This part carries the bearing cartridge of a small turbomolecular pump and forms the fixed half of its last drag pass. Heights are from the base's deck; x and y are from the rotor axis.

- Deck: 46 mm bore, free to 4 mm below. Three M4 screws on a 56 mm circle, the first on +x, reach 11 mm up.
- Cartridge: 30 mm diameter. O-rings 26 x 2.5 in 26.3 mm grooves at 12 and 49 mm; heat-conducting mesh between them. End caps, 39 mm across, face inward at 1.85 and 59 mm, each on a 32 x 2 O-ring. Stop it after 0.15 mm any way.
- Rotor: 84 mm bore from 2 mm up, roof at 39 mm, then 45 mm bore to 62 mm. 51,600 rpm, anticlockwise from above.
- Pump gas up inside the rotor, then return it to a 12 mm duct at (22.5, -22).
- Thermistor: 4 mm, at (0, 28), tip at 15 mm.
- Fore-vacuum; 1,500 a year.

Everything that matters here is round one axis, so it is turned from 6061 aluminium, which also leads the bearings' heat down to the deck.

The outside is 83.5 mm, 0.25 mm off the rotor. A cartridge on its 0.15 mm stop still leaves 0.10 mm. Nine right-hand grooves, 4 mm wide and 1.25 mm deep on a 63 mm lead, carry gas upward with this rotation. They run out at both ends, so the tool needs no relief.

The drum ends 3 mm under the rotor's roof. Gas crosses its top into a channel 16 mm deep, between 24 and 38 mm radius, and falls through the 12 mm hole.

The cartridge bore is 30.3 mm, which squeezes the 2.5 mm O-rings to 2 mm. Recesses at both ends squeeze the 2 mm rings to 1.6 mm, and the rims outside them stop the caps after 0.15 mm. A cone at the top leads the mesh in. The M4 holes run through, so they trap no gas.

The part in CadQuery (millimetres):

```python
"""Tower. The base's deck is at z = 70, so heights here are 70 more than in the brief."""

import cadquery as cq

EDGE = 0.5  # chamfer on turned edges
M4_D, M4_CORE = 4, 3.3
OUTLET = (22.5, 21.5)
DECK_Z = 70
CORE_R = 23
TOWER_BOLT_R = 28
DUCT = (OUTLET[0], -22)
DUCT_D = 12
DRUM_R0 = 42
INNER_GAP = 0.25
DRAG_TOP = 106
# pumps up
THREAD_R, THREAD_DEPTH, THREAD_WIDTH = DRUM_R0 - INNER_GAP, 1.25, 4
THREAD_LEAD, THREAD_STARTS = 63, 9
TOWER_Z, NOSE_R, TOWER_TAP = 67, 21, 13
BEARING_Z = (79, 116)
BEARING_W = 6
RACE_TOP = BEARING_Z[1] + BEARING_W
CAP_R = 19.5
CAP_SPIGOT = 7
END_PLAY = 0.15
CAP_Z0, CAP_Z1 = BEARING_Z[0] - END_PLAY - CAP_SPIGOT, RACE_TOP + CAP_SPIGOT
SLEEVE_R = 15
PAD = 1.6
PAD_R = 18.2
FLOAT, END_FLOAT = 0.15, 0.15  # in a knock the tower stops sleeve and caps before the rotor touches
PROBE = (0, TOWER_BOLT_R)
PROBE_HOLE = 4.1
OUTSIDE = [
    (CORE_R - EDGE, TOWER_Z),
    (CORE_R - 0.02, TOWER_Z + EDGE),
    (CORE_R - 0.02, DECK_Z),
    (THREAD_R, DECK_Z),
    (THREAD_R, DRAG_TOP),
    (NOSE_R, DRAG_TOP),
    (NOSE_R, CAP_Z1 - END_FLOAT),
]
INSIDE = [
    (CAP_R + 1, TOWER_Z),
    (CAP_R + 1, CAP_Z0 + END_FLOAT),
    (PAD_R, CAP_Z0 + END_FLOAT),
    (PAD_R, CAP_Z0 + PAD),
    (SLEEVE_R + FLOAT, CAP_Z0 + PAD),
    (SLEEVE_R + FLOAT, CAP_Z1 - PAD - 2.5),
    (SLEEVE_R + 1, CAP_Z1 - PAD),
    (PAD_R, CAP_Z1 - PAD),
    (PAD_R, CAP_Z1 - END_FLOAT),
]
COLLECTOR = (24, 38, 90, DRAG_TOP)  # gathers the exhaust on top of the tower


def thread_groove(z0, z1):
    """One pumping groove of the drag thread, running out at both ends."""
    z0, over = z0 - THREAD_WIDTH, 2
    floor = THREAD_R - THREAD_DEPTH
    helix = cq.Wire.makeHelix(THREAD_LEAD, z1 - z0 + THREAD_WIDTH, floor, center=cq.Vector(0, 0, z0))
    return (
        cq.Workplane("XZ")
        .center(floor + over / 2, z0)
        .rect(over, THREAD_WIDTH)
        .sweep(cq.Workplane(obj=helix), isFrenet=True)
    )


tower = (
    cq.Workplane("XZ")
    .polyline(OUTSIDE + INSIDE[::-1])
    .close()
    .revolve(360, (0, 0, 0), (0, 1, 0))
)

groove = thread_groove(DECK_Z, DRAG_TOP)
for k in range(THREAD_STARTS):
    tower = tower.cut(groove.rotate((0, 0, 0), (0, 0, 1), 360 * k / THREAD_STARTS))

r0, r1, z0, z1 = COLLECTOR
tower = tower.cut(cq.Workplane("XY", origin=(0, 0, z0)).circle(r1).circle(r0).extrude(z1 - z0))

base = cq.Workplane("XY")
tower = (
    tower
    .cut(base.pushPoints([DUCT]).circle(DUCT_D / 2).extrude(DRAG_TOP))
    .cut(base.pushPoints([PROBE]).circle(PROBE_HOLE / 2).extrude(DRAG_TOP))
    .cut(base.polarArray(TOWER_BOLT_R, 0, 360, 3).circle(M4_CORE / 2).extrude(DRAG_TOP))
    .cut(base.polarArray(TOWER_BOLT_R, 0, 360, 3).circle(M4_D / 2).extrude(DECK_Z + TOWER_TAP))
)

result = tower
```
